- Job: mounting plate of a solenoid actuator. It also carries the magnetic flux from a central steel core out to a tubular steel housing.
- Datum: the flat mounting face and the centreline. "Behind" means toward the housing.
- Bracket: flat steel, four M6 bolts on a 57 mm square.
- Core: a 19.94 mm spigot comes in from behind and stops 0.5 mm short of the datum. Its 33.8 mm shoulder lands 5 mm behind the datum.
- Housing: a spigot 64.94 mm outside and 62 mm inside ends 5 mm behind the datum. Its 68 mm shoulder rests 6 mm behind it.
- Coil former: lands at 5 mm, with a locating peg 2.5 mm across and 1.5 mm long, 26 mm from the centre.
- Resin: poured between coil and housing once the coil is in, and runs down onto the plate.
- Core and housing stay joined to it for good, concentric and without an air gap.
- Load: 58 N along the axis and 1.7 kg of actuator on a vibrating engine.
- Room: 85 mm square.
- 3,000 a year.

The plate has to bolt down flat, centre two steel parts and pass flux between them, so it is mild steel. The outline is simple and flat, and laser cutting from 6 mm plate gives it with its bolt holes. The seats and the peg's hole are then milled.

A 70 mm square leaves 3.2 mm of steel outside each 6.6 mm bolt hole. The bore is 20 mm and the recess 65 mm across, so each spigot has 0.06 mm of play on the diameter, a gap that copper braze fills by itself. Both seats are cut in one set-up and so share a centre.

The recess is 1 mm deep and leaves 5 mm of plate. At the core's shoulder the flux then crosses π x 33.8 x 5 = 531 mm². The peg gets a blind hole, 2.7 mm across and 2 mm deep, which stops 3 mm short of the mounting face and keeps resin off the bracket. Zinc plating follows the brazing.

CAD program (build123d, mm):

```python
"""Flange. It is also the base of the magnetic circuit, between core and housing."""

from build123d import *

EDGE = 0.3  # broken edge
FLANGE_W, FLANGE_T, FLANGE_R = 70, 6, 1.5
BOLT_PITCH, BOLT_HOLE = 57, 6.6  # clearance holes for M6, ISO 273
FLANGE_BORE, RECESS_D, RECESS_L = 20, 65, 1  # they centre the core and the housing
PEG_R = 26
PEG_HOLE = 2.7
PEG_HOLE_L = 2
COIL_AT = FLANGE_T - RECESS_L

with BuildPart() as flange:
    with BuildSketch():
        RectangleRounded(FLANGE_W, FLANGE_W, FLANGE_R)
    extrude(amount=FLANGE_T)
    with GridLocations(BOLT_PITCH, BOLT_PITCH, 2, 2):
        Hole(BOLT_HOLE / 2)
    chamfer([edge for hole in flange.faces().sort_by(Axis.Z)[-1].inner_wires() for edge in hole.edges()], EDGE)
    with Locations((0, 0, FLANGE_T)):
        CounterBoreHole(FLANGE_BORE / 2, RECESS_D / 2, RECESS_L)
    chamfer(min(flange.edges().filter_by_position(Axis.Z, COIL_AT, COIL_AT), key=lambda edge: edge.length), EDGE)
    with Locations((-PEG_R, 0, COIL_AT)):
        Hole(PEG_HOLE / 2, PEG_HOLE_L)

result = flange.part
```
